Job: close the rear of a servo motor's frame, carry the rear bearing, and give the encoder and its cover a base. The datum is the frame's rear end, with distances positive to the rear.

The frame has a 117 H7 bore, sides 130 mm across, and M6 threads on a 132 circle at 30° and every 90°. The bearing is 47 x 14, from -11 to 3. It must slide, and a spring washer behind it, 2.2 mm high when fitted, pushes with 130 N. The shaft behind is 18 mm. Winding connections reach back to -7.9 outside radius 39.

The encoder cover seals on a flat at 9.6, with M4 screws 50.9 mm from the axis at 56.6° and every 90°. Its mouth is 83 mm across, with a tunnel 35 mm wide that reaches 60 mm above the axis, at 90°, under the cable receptacle. The encoder's flexible link needs two M3 points at 14.6, on a 69 circle at 30° and 210°.

Radial load is 408 N. Both joints face splashing and immersion. 20,000 a year.

Bearing seat and frame spigot decide where the rotor runs, so both are turned in one chucking, on an A380 die casting. The spigot is 116.98 mm and carries an O-ring groove. The seat is 47.02 mm, which lets the outer ring slide, and its floor at 5.2 leaves exactly the washer's 2.2 mm. A hub with a 3.5 mm wall reaches forward to -12, well inside the winding connections.

The outer plate is 5 mm thick under the frame screws. A platform rises to 9.6 for the cover's gasket, and two 8 mm stands reach 14.6 for the link. On the platform's front side, pockets leave six ribs and a web, 4 mm thick outside radius 40 and 4.5 mm inside it, where the rear face stays as cast. The two ribs under the stands are 6 mm wide: the M3 drill ends just below the web, and would break into a pocket without them. Bosses in the outer channel take the M4 threads.

CAD program (CadQuery, mm):

```python
"""Rear bracket. z = 0 is the frame's rear end, z runs to the rear and y up; the two ..._AT distances count from the motor's front mounting face."""

import math
import cadquery as cq

STOCK = 0.5  # on die-cast faces that are machined
DRAFT = 1.5
CORE_DRAFT = 3
CAST_R = 0.8  # corners of die castings
LEAD_IN = 0.5
REGISTER_PLAY = 0.02  # off the diameter of the spigot, which helps to centre the rotor in the stator
CLEARANCE_HOLE = {2.2: 2.4, 2.5: 2.7, 3: 3.4, 4: 4.5, 5: 5.5, 6: 6.6}
PITCH = {2.5: 0.45, 3: 0.5, 4: 0.7, 5: 0.8, 6: 1}
TAP_ROOM = 1.6  # pitches of drilled hole under a thread
SQUARE = 130
FLANGE_T = 12
AXIS_H = SQUARE / 2
FRAME_L = 99
SIDE_HALF = 39.5
TIE_PCD = 132
TIE_ANGLE = 30
REAR_REGISTER_D = 117
SPIGOT_H = 5
SEAL_GROOVE_W = 2
SEAL_GROOVE_H = 1.2
SEAL_LAND = 1.2
BRACKET_AT = FLANGE_T + FRAME_L
REAR_BEARING, REAR_BEARING_AT = (20, 47, 14), 100  # 6204
WAVE_H = 2.2
POCKET_DRAFT = 5
WEB_T = 4
RIB_T = 3
BRACKET_T, PLATFORM_H, BRACKET_R = 5, 9.6, 63.5
REAR_HUB_R, REAR_HUB_H, REAR_LIP_D, REAR_SEAT_PLAY = 27, 12, 38, 0.02  # the outer ring slides
BRACKET_POCKET_R, BRACKET_CHANNEL_R, WIDE_RIB_T = (29, 44), (47, 55), 6
BRACKET_RECESS_D, BRACKET_RECESS_H = 59, 0.7
STAND_D, STAND_H, STAND_THREAD, PLATFORM_FACE_R = 8, 5, 8.2, 40  # two stands for the encoder's tether
REAR_SEAT_FLOOR = REAR_BEARING_AT + REAR_BEARING[2] + WAVE_H - BRACKET_AT
CAP_WALL = 3
CAP_RIM_R = 48
CAP_EAR = (-33.5, 22)
CAP_SCREW, CAP_THREAD = (42.5, -28), 8
PAD_W = 41
PAD_ROOF = 5
TETHER_PCD = 69
ENCODER_ANGLE = 30


def polar(radius, degrees):
    return radius * math.cos(math.radians(degrees)), radius * math.sin(math.radians(degrees))


def bolt_circle(diameter, count, first):
    return [polar(diameter / 2, first + k * 360 / count) for k in range(count)]


def lean(height, degrees):
    return height * math.tan(math.radians(degrees))


TIE_HOLES = bolt_circle(TIE_PCD, 4, TIE_ANGLE)
CAP_HOLES = bolt_circle(2 * math.hypot(*CAP_SCREW), 4, math.degrees(math.atan2(CAP_SCREW[1], CAP_SCREW[0])))
STAND_HOLES = bolt_circle(TETHER_PCD, 2, ENCODER_ANGLE)


def half_section(*points):
    """A closed sketch through (u, v) or (u, v, corner radius)."""
    corners = [p[:2] for p in points]
    sketch = cq.Sketch().polygon(corners + corners[:1])
    for u, v, radius in (p for p in points if len(p) == 3):
        sketch = sketch.reset().vertices(cq.selectors.NearestToPointSelector((u, v, 0))).fillet(radius)
    return sketch.reset()


def to_axis(contour):
    """The half section between a contour and the axis."""
    return half_section((0, contour[0][1]), *contour, (0, contour[-1][1]))


def to_level(contour, z):
    """The half section between a contour and a plane across the axis."""
    return half_section((contour[0][0], z), *contour, (contour[-1][0], z))


def band(inner_d, outer_d, z0, z1):
    return half_section((inner_d / 2, z0), (outer_d / 2, z0), (outer_d / 2, z1), (inner_d / 2, z1))


def turned(section):
    """A half section revolved about the z axis."""
    return cq.Workplane("XZ").placeSketch(section).revolve(360, (0, 0, 0), (0, 1, 0))


def drafted(profile, start, end, angle, end_radius=0):
    """Each face of a profile drawn out from z = start to z = end, narrowing by the draft angle, with its far edges rounded.

    The profile is a function that gives the sketch for an inset of its outline."""
    near, far = list(profile(0)), list(profile(lean(abs(end - start), angle)))
    prisms = []
    for face in near:
        twin = min(far, key=lambda f: (f.Center() - face.Center()).Length)
        wires = [face.outerWire().moved(cq.Location((0, 0, start))), twin.outerWire().moved(cq.Location((0, 0, end)))]
        prism = cq.Workplane(obj=cq.Solid.makeLoft(wires, True))
        if end_radius:
            prism = prism.faces(">Z" if end > start else "<Z").edges().fillet(end_radius)
        prisms.append(prism.val())
    return cq.Workplane(obj=cq.Compound.makeCompound(prisms))


def rounded(sketch, inner, inset, radius=2):
    """Rounds the corners of an inset outline; inner tells which of them are hollow."""
    sketch = sketch.reset().clean().vertices().filter(lambda v: not inner(v)).fillet(radius - inset)
    return sketch.reset().vertices().filter(inner).fillet(radius + inset).reset()


def block(width, length, radius, at=(0, 0), inset=0):
    sketch = cq.Sketch().push([at]).rect(width - 2 * inset, length - 2 * inset)
    return sketch.reset().vertices().fillet(radius - inset).reset()


def sectors(radii, corner, ribs=(), bosses=(), boss_r=0, inset=0):
    """Pockets in a ring, parted by pairs of opposite spokes (angle, width) and by round bosses."""
    sketch = cq.Sketch().circle(radii[1] - inset).circle(radii[0] + inset, mode="s")
    for angle, width in ribs:
        sketch = sketch.rect(2 * radii[1] + width, width + 2 * inset, angle, mode="s")
    if bosses:
        sketch = sketch.push(bosses).circle(boss_r + inset, mode="s").reset()
    return sketch.clean().vertices().filter(lambda v: abs(v.Y) > 1e-6).fillet(corner - inset).reset()


def tapped(size, depth):
    """A blind tapped hole from z = 0 downward: the thread at its major diameter, and the tap drill under it."""
    core, floor = (size - PITCH[size]) / 2, -depth - TAP_ROOM * PITCH[size]
    return turned(half_section((0, 0), (size / 2, 0), (size / 2, -depth), (core, -depth), (core, floor), (0, floor - lean(core, 20))))


def core_pin(d, depth, angle=CORE_DRAFT):
    """A cored hole from z = 0 downward."""
    return turned(to_axis([(d / 2, 0), (d / 2 - lean(depth, angle), -depth, 0.6)]))


def from_rear(feature, points, z):
    """Copies of a feature at points on the level z."""
    return cq.Workplane(obj=cq.Compound.makeCompound([feature.val().moved(cq.Location((x, y, z))) for x, y in points]))


def plate(inset):
    """Outline of the bracket's plate."""
    radius = BRACKET_R - inset
    sketch = (
        cq.Sketch()
        .circle(radius)
        .rect(SQUARE - 2 * inset, 2 * (SIDE_HALF - inset))
        .rect(2 * (SIDE_HALF - inset), SQUARE - 2 * inset)
    )
    return rounded(sketch, lambda v: math.hypot(v.X, v.Y) < radius + 0.01, inset)


def cap_rim(inset):
    """Outline of the joint between rear bracket and encoder cover: a circle, four ears and the receptacle's pad."""
    radius, reach, pad_half, pad_top = CAP_RIM_R - 0.3 - inset, CAP_RIM_R - inset, CAP_EAR[1] - inset, AXIS_H - 0.3 - inset
    ear = cq.Location(((CAP_RIM_R / 2 + reach) / 2, sum(CAP_EAR) / 2, 0))
    sketch = (
        cq.Sketch()
        .circle(radius)
        .push([cq.Location((0, 0, 0), (0, 0, 1), 90 * k) * ear for k in range(4)])
        .rect(reach - CAP_RIM_R / 2, CAP_EAR[1] - CAP_EAR[0] - 2 * inset)
        .reset()
        .push([(0, pad_top / 2)])
        .rect(2 * pad_half, pad_top)
    )

    def inner(v):
        return math.hypot(v.X, v.Y) < radius + 0.01 or math.hypot(v.X - pad_half, v.Y - reach) < 0.01

    return rounded(sketch, inner, inset)


BRACKET_REACH = 78  # beyond the plate's corners
REAR_SPIGOT_R, REAR_SEAT_R = (REAR_REGISTER_D - REGISTER_PLAY) / 2, (REAR_BEARING[1] + REAR_SEAT_PLAY) / 2
BRACKET_FACE = [(REAR_SPIGOT_R - LEAD_IN, -SPIGOT_H), (REAR_SPIGOT_R, LEAD_IN - SPIGOT_H), (REAR_SPIGOT_R, 0), (BRACKET_REACH, 0)]
BRACKET_BORE = [(REAR_SEAT_R + LEAD_IN, -REAR_HUB_H), (REAR_SEAT_R, 1 - REAR_HUB_H), (REAR_SEAT_R, REAR_SEAT_FLOOR),
                (REAR_LIP_D / 2, REAR_SEAT_FLOOR), (REAR_LIP_D / 2, PLATFORM_H)]
STAND_TOP = PLATFORM_H + STAND_H
BRACKET_BACK = [((TETHER_PCD - STAND_D) / 2 - 1, STAND_TOP), (PLATFORM_FACE_R, STAND_TOP), (PLATFORM_FACE_R, PLATFORM_H), (BRACKET_REACH, PLATFORM_H)]


def rear_bracket_casting():
    top, recess = PLATFORM_H + STOCK, PLATFORM_H - BRACKET_RECESS_H
    casting = drafted(plate, -STOCK, BRACKET_T, DRAFT).union(drafted(cap_rim, BRACKET_T, top, DRAFT))
    # Spigot and bearing hub, with the cored seat
    hub = [(REAR_HUB_R, -REAR_HUB_H, CAST_R), (REAR_HUB_R + lean(REAR_HUB_H - SPIGOT_H, CORE_DRAFT), -SPIGOT_H, CAST_R),
           (REAR_SPIGOT_R + STOCK, -SPIGOT_H), (REAR_SPIGOT_R + STOCK + lean(SPIGOT_H, CORE_DRAFT), -STOCK, CAST_R),
           (REAR_SPIGOT_R + 2, -STOCK), (REAR_SPIGOT_R + 2, 0)]
    seat = [(REAR_SEAT_R - 0.3, -REAR_HUB_H), (REAR_SEAT_R - 1, REAR_SEAT_FLOOR - STOCK, CAST_R), (REAR_LIP_D / 2 - 0.4, REAR_SEAT_FLOOR - STOCK),
            (REAR_LIP_D / 2 - 0.7, recess), (BRACKET_RECESS_D / 2 - 0.2, recess), (BRACKET_RECESS_D / 2, top)]
    casting = casting.union(turned(to_axis(hub))).cut(turned(to_axis(seat)))
    stand = cq.Workplane(obj=cq.Solid.makeCone(STAND_D / 2 + lean(STAND_H, CORE_DRAFT), STAND_D / 2, STAND_H))
    casting = casting.union(from_rear(stand, STAND_HOLES, top))
    # Ribbed inside: the wide ribs carry the stands, the bosses take the cover's screws
    ribs = [(ENCODER_ANGLE, WIDE_RIB_T), (ENCODER_ANGLE + 60, RIB_T), (ENCODER_ANGLE + 120, RIB_T)]
    pockets = drafted(lambda inset: sectors(BRACKET_POCKET_R, 2, ribs, inset=inset), -SPIGOT_H, PLATFORM_H - WEB_T, CORE_DRAFT, 1)
    channel = drafted(lambda inset: sectors(BRACKET_CHANNEL_R, 1.5, bosses=CAP_HOLES, boss_r=5.5, inset=inset),
                      -SPIGOT_H, BRACKET_T - WEB_T, POCKET_DRAFT, CAST_R)
    pad = drafted(lambda inset: block(PAD_W - 2 * CAP_WALL, 11, 2.5, (0, AXIS_H - PAD_ROOF - 5.5), inset), top, WEB_T, POCKET_DRAFT, 1)
    return casting.cut(pockets).cut(channel).cut(pad).cut(from_rear(core_pin(3, CAP_THREAD, DRAFT), CAP_HOLES, top))


bracket = (
    rear_bracket_casting()
    .cut(turned(to_level(BRACKET_BACK, STAND_TOP + 1)))
    .cut(turned(to_level(BRACKET_FACE, -REAR_HUB_H)))
    .cut(turned(to_axis(BRACKET_BORE)))
    .cut(turned(band(REAR_REGISTER_D - 2 * SEAL_GROOVE_H, REAR_REGISTER_D, -SEAL_LAND - SEAL_GROOVE_W, -SEAL_LAND)))
    .cut(cq.Workplane(origin=(0, 0, -1)).pushPoints(TIE_HOLES).circle(CLEARANCE_HOLE[6] / 2).extrude(PLATFORM_H + 2))
    .cut(from_rear(tapped(4, CAP_THREAD), CAP_HOLES, PLATFORM_H))
    .cut(from_rear(tapped(3, STAND_THREAD), STAND_HOLES, STAND_TOP))
)

result = bracket
```
